- Job: one of two pegs under a watch dial that place it on the movement and stop it turning.
- Datum: the dial's underside, depths counted downward.
- In the dial: a blind hole 0.8 mm wide and 0.25 mm deep. The dial is only 0.5 mm thick, and its face must show nothing.
- In the movement: a hole 0.88 mm wide and 4.1 mm deep, opened to 2.7 mm over its first 0.5 mm.
- The dial is brass and is lacquered after the feet are on.
- Load: only handling while dial and movement are joined; afterwards the case clamps both.
- Dry inside the watch.
- 100,000 a year.

A plain 0.8 mm peg soldered by its end has 0.5 mm² of joint and snaps off easily. So this one gets a collar, 1.8 mm wide and 0.25 thick, which adds 2.0 mm² of solder face. The collar sits inside the movement's 0.5 mm recess with room left for the fillet of solder.

Above the collar, a spigot 0.78 mm wide and 0.2 long finds the dial's hole and stops 0.05 mm short of its floor. Below, the 0.8 mm peg reaches 2 mm down, so 1.5 mm of it guides in the narrow hole. A 0.15 mm chamfer helps it in.

Brass wire solders readily to the brass dial. The collar takes 1.3 mm of wire, or 1.6 diameters, short enough to upset in one blow. At 100,000 a year heading beats turning, and wastes no brass.

The part in CadQuery (millimetres):

```python
"""Dial foot. Its spigot finds its place in the dial, and its collar is soldered on."""

import cadquery as cq

EDGE = 0.15
FOOT_D = 0.8
FOOT_L = 2
FOOT_HEAD_D = 1.8
FOOT_HEAD_T = 0.25
FOOT_SPIGOT_D = 0.78
FOOT_SPIGOT = 0.2

result = (
    cq.Workplane("XY")
    .workplane(offset=-FOOT_L)
    .circle(FOOT_D / 2)
    .extrude(FOOT_L)
    .faces("<Z")
    .chamfer(EDGE)
    .union(cq.Workplane("XY").circle(FOOT_HEAD_D / 2).extrude(-FOOT_HEAD_T))
    .union(cq.Workplane("XY").circle(FOOT_SPIGOT_D / 2).extrude(FOOT_SPIGOT))
)
```
